A refrigerating unit on a cabinet's roof sits in a frame under a hood. This panel closes the rear and lets the condenser's air through. Millimetres from the middle of the housing's underside: x across, y to the rear, z up.

- Frame: 518 wide between two brackets, rear face at y 125.5, underside at z 1.5. M5 threads at x ±246, z 90 and 260.
- The hood's rear lip ends at z 274, in the panel's plane.
- The unit's grille covers x ±213, z 96 to 266. Its slots add up to 550 cm²; the panel's openings must come to at least half of that.
- A 12 mm test finger must not get in.
- The frame's lower rear edge is to be covered; a foam seal under the frame reaches back to y 91.
- Workshop air with oil mist, 35 °C.
- 150 a year.

What matters here is open area in front of the grille. Three columns of eleven slots, each 130 × 8 mm, give 33 × 10.3 = 339 cm², or 62% of the grille's 550 cm². They cover x ±207 and z 102 to 260, so they lie over the grille and not beside it. At 8 mm they are too narrow for the test finger.

The panel carries no load, so 1.5 mm DC01 is enough. It is laser cut, folded once and powder coated.

It is 516 mm wide, 1 mm short of the frame at each end, so it doesn't rub on the brackets. Its top edge stops at z 273, 1 mm under the hood's lip, and it can come off without the hood.

At the bottom a 25 mm foot turns in under the frame and covers its edge. The foot ends at y 102, 11 mm short of the foam seal. Four 5.5 mm holes take the M5 screws.

CAD program (CadQuery, mm):

```python
"""Cooler back."""

import cadquery as cq

CASE_SHEET = 1.5
COOLER_W = 518
COOLER_D = 254
COOLER_H = 302
HOOD_RETURN = 50
HOOD_LIP = 28
HOOD_SCREWS = [(x, z) for x in (-246, 246) for z in (90, 260)]
HOOD_VENT, HOOD_VENT_GRID = (130, 8), (3, 142, 11, 15)
CLEAR = {3: 3.4, 4: 4.5, 5: 5.5, 6: 6.6, 8: 9, 10: 11}  # ISO 273

b = COOLER_D / 2
top = COOLER_H - HOOD_LIP - 1
bend = 2 * CASE_SHEET  # outside radius

# Bent sheet: the back wall with a return along its foot
back = (
    cq.Workplane("YZ")
    .moveTo(b - HOOD_RETURN / 2, 0)
    .lineTo(b - bend, 0)
    .tangentArcPoint((bend, bend))
    .lineTo(b, top)
    .lineTo(b - CASE_SHEET, top)
    .lineTo(b - CASE_SHEET, bend)
    .tangentArcPoint((-CASE_SHEET, -CASE_SHEET))
    .lineTo(b - HOOD_RETURN / 2, CASE_SHEET)
    .close()
    .extrude((COOLER_W - 2) / 2, both=True)
)

screws = cq.Workplane("XZ").pushPoints(HOOD_SCREWS).circle(CLEAR[5] / 2).extrude(-b)

nx, dx, nz, dz = HOOD_VENT_GRID
louvres = (
    cq.Workplane("XZ", origin=(0, 0, 0.6 * COOLER_H))
    .rarray(dx, dz, nx, nz)
    .slot2D(*HOOD_VENT)
    .extrude(-b)
)

result = back.cut(screws).cut(louvres)
```
